Three 3.2 mm cables leave a survey drone through an opening in its flat roof, which this part covers against rain. With the opening's centre on the roof as datum (x forward), a raised edge 33.8 by 29.8 mm and 1.5 mm high surrounds it, and a foam seal 3.1 mm wide and 2 mm thick lies outside that edge, to be squeezed to 1.4 mm. Two 2.2 mm screws stand at (0, ±22), in blind holes 5.5 mm deep in the roof; the cables pass through rubber grommets made for a 6 mm hole in a 2 mm wall, 7 mm above the roof, two facing forward at y = -6 and 5.5 and one rearward at y = -4, and the yearly need is 15,000.

The seal sets the lower edge. Two ears rest on the roof and hold the hood's rim 1.4 mm above it, so the screws can't crush the foam: it is always squeezed by 30%. The hood is 40 by 36 mm at the rim, which presses on 2.5 mm of the seal's width and clears the raised edge; the two screws set its place.

It is an injection moulding in PC-ABS, 14 mm high, with walls of 1.6 to 2.5 mm that thin to 1.1 mm along the bevelled top edge. Those walls lean, but a grommet needs a flat, even 2 mm, so each hole has a flat face 9.4 mm across. Two slides core the holes, one from each end. The cables leave through the sides, where rain running down the hood meets a grommet and not an open joint. The screws sit in the ears, outside the seal, and their holes in the roof are blind, so they make no leak path.

The part in build123d (millimetres):

```python
"""Port hood, drawn in the drone's coordinates: the opening's centre on the roof is at (14, -16, 403). Its three cables are threaded through before their housings go on, and it slides down them onto its gasket."""

import math
from build123d import *

CUT = Mode.SUBTRACT
SMALL_CLEAR = 2.5
FOAM_GAP = 1.4
DEEP_DRAFT = 0.6
ROOF_TOP = 403
HOOD_X0, HOOD_X1, HOOD_Y0, HOOD_Y1, HOOD_H, HOOD_SCREWS = -6, 34, -34, 2, 14, [(14, -38), (14, 6)]
PORT_YS, PORT_Z, PORT_HOLE = (-22, -10.5, -20), 410, 6  # the hood's grommets: supply and data ahead, altimeter behind


def way(place, x=0.0, y=0.0, z=0.0):
    return [round(v, 6) for v in (place * Pos(x, y, z)).position - place.position]


def facing(at, z_dir, x_dir=None):
    return Plane(at, x_dir=x_dir, z_dir=z_dir).location


PORTS = [facing((x - 0.5 * s, y, PORT_Z), (s, 0, 0)) for y, (x, s) in zip(PORT_YS, ((HOOD_X1, 1), (HOOD_X1, 1), (HOOD_X0, -1)))]


def outline(points, plane=Plane.XY):
    """A polygon; a third number rounds that corner."""
    with BuildSketch(plane) as sketch:
        with BuildLine():
            Polyline(*[p[:2] for p in points], close=True)
        make_face()
        for x, y, r in (p for p in points if len(p) > 2 and p[2] > 0):
            fillet(sketch.vertices().sort_by_distance((x, y, 0))[0], r)
    return sketch.sketch


def panel(u0, u1, v0, v1, r=0.0, plane=Plane.XY):
    return outline([(u0, v0, r), (u1, v0, r), (u1, v1, r), (u0, v1, r)], plane)


def level(z):
    return Plane.XY.offset(z)


def pad(sketch, height, direction=(0, 0, 1), mode=Mode.ADD):
    extrude(sketch, height, dir=direction, mode=mode)


def block(x0, x1, y0, y1, z0, z1, r=0.0, mode=Mode.ADD, at=Location()):
    pad(panel(x0, x1, y0, y1, r, Plane(at * Pos(0, 0, z0))), z1 - z0, way(at, z=1), mode)


def posts(d, spots, z0, z1, mode=Mode.ADD, at=Location()):
    with Locations(*[at * Pos(x, y, (z0 + z1) / 2) for x, y in spots]):
        Cylinder(d / 2, abs(z1 - z0), mode=mode)


def holes(d, spots, z0, z1, at=Location()):
    posts(d, spots, z0, z1, CUT, at)


CENTRE = [(0, 0)]


def inset(points, by):
    """A clockwise polygon of (x, y, radius), drawn in on all sides."""
    result = []
    for a, b, c in zip(points[-1:] + points, points, points[1:] + points[:1]):
        u, v = (Vector(*b[:2]) - Vector(*a[:2])).normalized(), (Vector(*c[:2]) - Vector(*b[:2])).normalized()
        shift = Vector(u.Y + v.Y, -u.X - v.X) * (by / (1 + u.dot(v)))
        result.append((b[0] + shift.X, b[1] + shift.Y, b[2] and max(b[2] + by * math.copysign(1, u.cross(v).Z), min(b[2], 1))))
    return result


def oblong(x0, x1, y0, y1, r=0.0):
    (x0, x1), (y0, y1) = sorted((x0, x1)), sorted((y0, y1))
    return [(x0, y1, r), (x1, y1, r), (x1, y0, r), (x0, y0, r)]


def lean(height, draft=DEEP_DRAFT):
    return height * math.tan(math.radians(draft))


def draw(points, large, small, at, angle):
    """A prism that narrows from its outline at z = large to z = small."""
    with BuildPart() as prism:
        pad(outline(points), small - large)
        draft([f for f in prism.faces() if abs(f.normal_at().Z) < 0.5], Plane.XY, math.copysign(angle, small - large))
    return at * Pos(0, 0, large) * prism.part


def tapered(points, small, large, mode=Mode.ADD, at=Location(), draft=DEEP_DRAFT, true=None):
    """A drafted prism that grows from z = small to z = large. The outline holds at z = true, or else at the small end."""
    past = (large - (small if true is None else true)) * math.copysign(1, large - small)
    add(draw(inset(points, -lean(past, draft)), large, small, at, draft), mode=mode)


HOOD = oblong(HOOD_X0, HOOD_X1, HOOD_Y0, HOOD_Y1, 6)


def hood_plan(z, by=0.0):
    return outline(inset(HOOD, by), level(z))


top = ROOF_TOP + HOOD_H
with BuildPart() as hood:
    loft([hood_plan(z, by) for z, by in ((ROOF_TOP + FOAM_GAP, 0), (top - 2, 1), (top, 3))], ruled=True)
    block(HOOD_SCREWS[0][0] - 4, HOOD_SCREWS[0][0] + 4, HOOD_Y0 - 7.5, HOOD_Y1 + 7.5, ROOF_TOP, ROOF_TOP + FOAM_GAP + 2.6, 3)
    tapered(inset(HOOD, 2.6), top - 2, ROOF_TOP, CUT)
    pad(hood_plan(ROOF_TOP, -0.2), FOAM_GAP, mode=CUT)
    for place in PORTS:
        posts(9.4, CENTRE, -1, 0, at=place)
        holes(9.4, CENTRE, 0, 2, place)
        holes(PORT_HOLE, CENTRE, -3, 0, place)
    holes(SMALL_CLEAR, HOOD_SCREWS, ROOF_TOP, top)
    holes(4.6, HOOD_SCREWS, ROOF_TOP + 2, top)

result = hood.part
```
